In a prosthetic knee, a rocking lever is held still by two stacks of disc springs until the wearer loads the toe. This part carries one stack and sets its preload. Heights are from the face that the stack stands on, up positive.

- Stack above it: discs 8.2 mm bore, 16 mm outside, 10.5 mm tall when fitted. The lowest disc stands on its inner edge. The discs must stay centred.
- Above the stack: a shim with a 10 mm bore, then a ceiling at 11 mm, which comes 0.7 mm closer under toe load.
- Round the stack: a pocket 16.5 mm in diameter, up to the ceiling.
- Lever: through hole tapped M12 x 1, from -0.75 to -8.25 mm.
- Room below the lever: 1.2 mm.
- Load: 1.1 kN along the axis, once a step.
- Adjusted by a fitter from below; with the cover on, only one of the leg's two can be reached, through a 5 mm hole.
- Sweat and damp; 600 a year.

The part has to be seat, guide and adjuster in one, so it is a screw turned from stainless 420 and hardened, because the disc's edge works on it at every step.

The thread is M12 x 1 on a 9 mm body, of which about 6.5 mm engages. The fine pitch makes small changes of preload easy. Threadlocker keeps the screw from turning under the load of each step, and is renewed when the setting is changed. At the top the body steps down to a 10.5 mm nose. With the 8.2 mm disc bore and the nose's small chamfer this leaves a seat ring 0.95 mm wide under the disc's inner edge.

An 8 mm spigot, 9.5 mm long, keeps the discs in line, all but the top one. That disc rests with its outer edge up; its cone of 0.3 mm and its thickness of 0.6 mm put the foot of its bore 9.6 mm up, just above the spigot. Only the pocket's wall holds it, to about 0.25 mm of centre. The spigot ends 1 mm below the top of the stack and 1.5 mm below the ceiling, so it stays clear when the lever rocks 0.7 mm.

As drawn, the top disc misses the need to stay centred: discs of this size want about 0.2 mm of play in diameter, and the pocket gives 0.5 mm. The nose must be 0.5 mm high instead of 1 mm, the shim 1 mm thick instead of 0.5 mm, and the spigot 10.2 mm long with a 0.2 mm chamfer. The stack then sits 0.5 mm lower at the same preload, and the spigot's full diameter reaches 10 mm up, 0.4 mm into the top disc's bore. The ceiling is then at 11.5 mm, or 10.8 mm under toe load, which leaves the spigot 0.6 mm clear.

The key socket is 4 mm across flats. Such a key measures 4.6 mm over its corners and passes the 5 mm hole. The socket is 4 mm deep, with drilled room behind it for the broach's chips.

The model, in build123d:

```python
"""Preload screw. Its shoulder carries a spring stack at z = 0, and its spigot guides the discs; it is turned from below."""

import math
from collections import namedtuple
from build123d import *

LEAD = 0.4
DRILL_POINT, CHIP_ROOM = 140, 0.3


def sin(degrees):
    return math.sin(math.radians(degrees))


def cos(degrees):
    return math.cos(math.radians(degrees))


def tan(degrees):
    return math.tan(math.radians(degrees))


Bore = namedtuple("Bore", "name at along steps lead", defaults=[LEAD])
UP = (0, 0, 1)
DOWN = (0, 0, -1)
PRELOAD_L, PRELOAD_NOSE, PRELOAD_GUIDE, PRELOAD_THREAD, PRELOAD_KEY = 9, (10.5, 1), (8, 9.5), (12, 1), 4


def slab(face, plane, start, end):
    """A flat outline laid on a plane and drawn from start to end along its normal."""
    return Solid.extrude(plane.offset(start) * face, plane.z_dir * (end - start))


def spun(points):
    return Solid.revolve(Face(Wire.make_polygon([(r, 0, z) for r, z in points])), 360, Axis.Z)


def bored(hole):
    """What the tools take out of a stepped hole."""
    points, depth = [(0, 0)], 0
    for how, d, deep, *_ in hole.steps:
        points += [(d / 2 + hole.lead, 0), (d / 2, hole.lead)] if depth == 0 and hole.lead else [(d / 2, depth)]
        points.append((d / 2, depth := deep))
    points.append((0, depth + (d / 2 / tan(DRILL_POINT / 2) if how == "drill" else 0)))
    return Plane(hole.at, z_dir=hole.along) * spun(points)


def hexagon(across, z, depth):
    """A key socket, from z upward or, with a negative depth, downward."""
    corners = [(across / 2 / cos(30) * cos(a), across / 2 / cos(30) * sin(a)) for a in range(30, 390, 60)]
    return slab(Face(Wire.make_polygon(corners)), Plane.XY, z, z + depth)


def key_socket(across, z, depth):
    """A broached key socket, with the drilled room for its chips."""
    pilot = Bore("pilot", (0, 0, z), UP if depth > 0 else DOWN, [("drill", across, abs(depth) + CHIP_ROOM)], 0)
    return [hexagon(across, z, depth), bored(pilot)]


t, nose, step, guide, top = PRELOAD_THREAD[0] / 2, PRELOAD_NOSE[0] / 2, -PRELOAD_NOSE[1], PRELOAD_GUIDE[0] / 2, PRELOAD_GUIDE[1]
with BuildPart() as screw:
    with BuildSketch(Plane.XZ):
        Polygon((0, -PRELOAD_L), (t - 0.7, -PRELOAD_L), (t, 0.7 - PRELOAD_L), (t, step - t + nose), (nose, step), (nose, -0.2), (nose - 0.2, 0),
                (guide, 0), (guide, top - LEAD), (guide - LEAD, top), (0, top), align=None)
    revolve(axis=Axis.Z)
    add(key_socket(PRELOAD_KEY, -PRELOAD_L, PRELOAD_KEY), mode=Mode.SUBTRACT)

result = screw.part
```
